- Free-side bearing for a tilting camera. The motor sits in the other arm of the yoke; this side only steadies the camera, and it must come off so that the camera can be fitted.
- Datum: bottom edge and vertical centreline of the yoke's side face, which is 48 wide and 36 mm high.
- Yoke: M3 threads in that face, 20 mm to each side of the centreline, at heights 7 and 27 mm.
- Camera: about 0.7 kg. A fixed 8 mm pin, which measures 7.97 mm, stands out of its side on the centreline, at height 103 mm, and reaches 9 mm past the yoke's face.
- Motion: slow tilt from 45° down to 90° up.
- Open to rain and knocks. 60 a year.

Half of a 0.7 kg camera is some 3.5 N, so stiffness and bearing length matter here, and strength doesn't. I mill the cheek from 10 mm 6061 plate. The pin then ends 1 mm inside the outer face. Of its 9 mm in the plate, the bore's lead-in and the chamfer on its tip take 0.8 mm, so it bears over some 8 mm.

The plate is 48 mm wide, flush with the yoke, and 117 mm high, which leaves 14 mm above the pin's axis. The top corners are rounded to 10 mm, so that they don't catch.

The pivot is reamed to 8 mm straight in the anodised plate. At this load and speed it needs no bush.

Four countersunk M3 screws hold the foot. Their pattern, 40 × 20 mm, keeps the tall plate from rocking, and their heads lie flush. With the screws out, the cheek slides off the pin sideways and frees the camera.

The part in CadQuery (millimetres):

```python
"""Yoke cheek.

The brief's datum, the bottom edge of the yoke's side face on its centreline, lies at x = 0, y = -40, z = 629.
z is up, and the cheek reaches outward from that face, toward -y.
"""

import cadquery as cq

YOKE_X = 24
YOKE_Y = (-40, 51)
YOKE_Z = (629, 665)
ARM_TOP = 750
YOKE_CHEEK_T = 10
TILT_Z = 732
HEAD_SHAFT = 8
CLEAR = {3: 3.4, 4: 4.5, 5: 5.5, 6: 6.6, 8: 9, 10: 11, 12: 12.5}
LEAD_IN = 0.5


def about(half, middle=0):
    return (middle - half, middle + half)


def grid(first, second):
    return [(a, b) for a in first for b in second]


yoke_cheek_screws = grid(about(20), (YOKE_Z[0] + 7, YOKE_Z[1] - 9))
screw_d = 3

cheek = (
    cq.Workplane("XZ", origin=(0, YOKE_Y[0], 0))
    .polyline([(-YOKE_X, YOKE_Z[0]), (YOKE_X, YOKE_Z[0]), (YOKE_X, ARM_TOP - 4), (-YOKE_X, ARM_TOP - 4)])
    .close()
    .extrude(YOKE_CHEEK_T)
    .edges("|Y")
    .edges(">Z")
    .fillet(10)
)

# A reamed or bored hole with a lead-in.
cheek = cheek.copyWorkplane(cq.Workplane("ZX", origin=(0, YOKE_Y[0], TILT_Z))).cskHole(
    HEAD_SHAFT, HEAD_SHAFT + 2 * LEAD_IN, 90
)

# Clearance holes, with their countersinks
cheek = (
    cheek.copyWorkplane(cq.Workplane("XZ", origin=(0, YOKE_Y[0] - YOKE_CHEEK_T, 0)))
    .pushPoints(yoke_cheek_screws)
    .cskHole(CLEAR[screw_d], 2 * 1.12 * screw_d, 90)
)

result = cheek
```
